The hollow spindle of a knife cutter's steering axis, 400 a year. Heights run up from the lower bearing's lower face.

- Tool: 40 mm ground shank, right through. Its 4 mm pin, 1 mm proud, must drop into the rim.
- Bearings 45 x 58 x 7 at 0 and 39.5, each inner ring clamped towards the other.
- M44 x 1: nut from -5.5 to 0, collar from 63 to 69.5, clamping ring from 71 up.
- Spacer, 45.05 bore, from 46.5 to 51, between the upper inner ring and the pulley.
- Pulley, 45 bore, from 51 to 63, on a 2 x 2 x 8 key centred at 55.5.
- Collet on the rim at 75.5, with a tab 6 wide and 2.5 long opposite the pin.
- Lock pin, 3.94 across, at 19.5, reaching in to radius 22.2.
- Inductive switch at 27.5, face at radius 25.3, must drop out once a turn.
- Loads: 200 N up and 100 N sideways at -95.5; 0.95 N m from the pulley; 10 N m on the lock pin.

Tools slide in and out all day, so the ground bore has to stay free of rust without a coating: stainless 304, turned from tube. Journals and the 40 H7 bore are ground in one holding, which keeps the tool true to the bearings. The journals are k5, and the press of the inner rings, up to 0.025 mm, closes the bore under them by up to 0.011 mm. The bore is therefore ground to between 40.012 and 40.025 mm, and is still H7 with the bearings on.

A 45 mm journal over a 40 mm bore leaves 2.5 mm of wall. Between the bearings the sleeve grows to 49 mm, giving each inner ring a 2 mm shoulder. Both threaded ends are 44 mm, so the bearings pass over them. The wall is thinnest, 1.3 mm, at the 42.6 mm reliefs beside the threads and under the keyway.

The lock hole is 2.3 mm deep and the switch's pocket 9 mm wide and 2.5 mm deep. Neither breaks into the bore; at least 2 mm remains. The keyway carries 0.95 / 0.0225 = 42 N.

In the rim, a 4.1 mm notch takes the tool's pin and a 6.1 mm one opposite takes the collet's tab.

The part in OpenSCAD (millimetres):

```openscad
// Sleeve. Its lower end is at z = 0, which is -5.5 in the brief.
//
// SLEEVE_TOP and the names that end in _Z are heights in the whole head, where the brief's zero lies at 84.5.

$fn = 96;
eps = 0.01;

EDGE = 0.5;  // lead-in of the seats for the lower bearing and the pulley
LEAD = 0.3;  // chamfer on the bore and the 49 mm land, and spare depth under the collet's tab
HOUSING_Z = 80;
HOUSING_H = 54;
HOUSING_W = 70;
MAIN = [45, 58, 7];
LIP_T = 3;
CAP_T = 3;
WAVE_H = 1.5;
TOOL_D = 40;
SLEEVE_Z = 79;
SLEEVE_TOP = 160;
LAND_D = 49;
FINE_D = 44;
RELIEF_D = 42.6;
RELIEF_L = 1.5;
THREAD_LEAD = 0.7;
SLIP = 0.03;  // taken off a shaft for a slip fit
// the tool's 4 mm pin, which stands 1 out of its shank, sets the notch's depth and angle here
NOTCH_W = 4.1;
NOTCH_DEPTH = 3.5;
NOTCH_ANGLE = 45;
KEY_W = 2;
KEY_L = 8;
KEY_DEPTH = 1.2;
KEY_Z = 140;
FLANGE_T = 1;
FLANGE_Z = 134.5;
COLLET_TAB = [6, 2.5];  // wide, long: keeps the collet's gap over the notch
TAB_PLAY = 0.1;
TEETH_W = 10;
LOCK_Z = 104;
LOCK_TRAVEL = 3;
LOCK_STEM_L = 9.8;
LOCK_HOLE_D = 4.2;
R_SWITCH_Z = 112;
HOME_POCKET = [9, 2.5];  // diameter, depth
HOUSING_TOP = HOUSING_Z + HOUSING_H;
FLANK = HOUSING_W / 2;
LOWER_MAIN_Z = HOUSING_Z + CAP_T + WAVE_H;
UPPER_MAIN_Z = HOUSING_TOP - LIP_T - MAIN[2];
TEETH_Z = FLANGE_Z + FLANGE_T;
LOCK_FLOOR = FLANK - LOCK_STEM_L - LOCK_TRAVEL;

// A flat-bottomed hole, down from z = 0.
module bored(d, depth) {
    translate([0, 0, -depth])
        cylinder(d = d, h = depth + eps);
}

// A round-ended slot along a radius, between the centres r0 and r1.
module radial_slot(width, r0, r1, angle) {
    rotate(angle)
        hull()
            for (r = [r0, r1])
                translate([r, 0])
                    circle(d = width);
}

// Half the section of a turned piece, from its outer and inner lines of [diameter, z], both rising.
module section(outside, inside) {
    line = concat(outside, [for (i = [len(inside) - 1 : -1 : 0]) inside[i]]);
    polygon([for (p = line) [p[0] / 2, p[1]]]);
}

// One diameter of a turned line, with its end chamfers; a bore's chamfers are negative.
function barrel(d, z0, z1, low = LEAD, high = LEAD) = concat(
    low != 0 ? [[d - 2 * low, z0]] : [],
    [[d, z0 + abs(low)], [d, z1 - abs(high)]],
    high != 0 ? [[d - 2 * high, z1]] : []
);

function in_sleeve(line) = [for (p = line) [p[0], p[1] - SLEEVE_Z]];

SLEEVE_H = SLEEVE_TOP - SLEEVE_Z;
SLEEVE_JOURNALS = [
    [LOWER_MAIN_Z, LOWER_MAIN_Z + MAIN[2]],
    [UPPER_MAIN_Z, UPPER_MAIN_Z + MAIN[2]]
];
TOP_RELIEF_Z = TEETH_Z + TEETH_W;
SLEEVE_OUT = in_sleeve(concat(
    barrel(FINE_D, SLEEVE_Z, LOWER_MAIN_Z - RELIEF_L, THREAD_LEAD, 0),
    barrel(RELIEF_D, LOWER_MAIN_Z - RELIEF_L, LOWER_MAIN_Z, 0, 0),
    barrel(MAIN[0], SLEEVE_JOURNALS[0][0], SLEEVE_JOURNALS[0][1], EDGE, 0),
    barrel(LAND_D, SLEEVE_JOURNALS[0][1], UPPER_MAIN_Z),
    barrel(MAIN[0], SLEEVE_JOURNALS[1][0], SLEEVE_JOURNALS[1][1], 0, 0),
    barrel(MAIN[0] - SLIP, SLEEVE_JOURNALS[1][1], TOP_RELIEF_Z, 0, EDGE),
    barrel(RELIEF_D, TOP_RELIEF_Z, TOP_RELIEF_Z + RELIEF_L, 0, 0),
    barrel(FINE_D, TOP_RELIEF_Z + RELIEF_L, SLEEVE_TOP, 0, THREAD_LEAD)
));
SLEEVE_IN = barrel(TOOL_D, 0, SLEEVE_H, -LEAD, -LEAD);
TAB_NOTCH_DEPTH = COLLET_TAB[1] + LEAD;

module sleeve_keyway() {
    translate([MAIN[0] / 2 - KEY_DEPTH, 0, KEY_Z - SLEEVE_Z])
        rotate([90, 0, 90])
            linear_extrude(KEY_DEPTH + eps)
                hull()
                    for (side = [-1, 1])
                        translate([0, side * (KEY_L + 0.2 - KEY_W) / 2])
                            circle(d = KEY_W);
}

module sleeve_notch() {
    radial_slot(NOTCH_W, TOOL_D / 2 - NOTCH_W, FINE_D / 2 + NOTCH_W, NOTCH_ANGLE);
}

// Across the wall, opposite the notch: the place of the collet's tab in the sleeve's rim.
module tab_outline(play = 0) {
    wide = COLLET_TAB[0] + play;
    radial_slot(wide, TOOL_D / 2 - wide / 2, FINE_D / 2 + wide / 2, NOTCH_ANGLE + 180);
}

difference() {
    rotate_extrude()
        section(SLEEVE_OUT, SLEEVE_IN);

    sleeve_keyway();

    translate([0, 0, SLEEVE_H - NOTCH_DEPTH])
        linear_extrude(NOTCH_DEPTH + eps)
            sleeve_notch();

    translate([0, 0, SLEEVE_H - TAB_NOTCH_DEPTH])
        linear_extrude(TAB_NOTCH_DEPTH + eps)
            tab_outline(TAB_PLAY);

    // lock hole
    translate([LAND_D / 2, 0, LOCK_Z - SLEEVE_Z])
        rotate([0, 90, 0])
            bored(LOCK_HOLE_D, LAND_D / 2 - LOCK_FLOOR);

    // home pocket
    translate([LAND_D / 2, 0, R_SWITCH_Z - SLEEVE_Z])
        rotate([0, 90, 0])
            bored(HOME_POCKET[0], HOME_POCKET[1]);
}
```
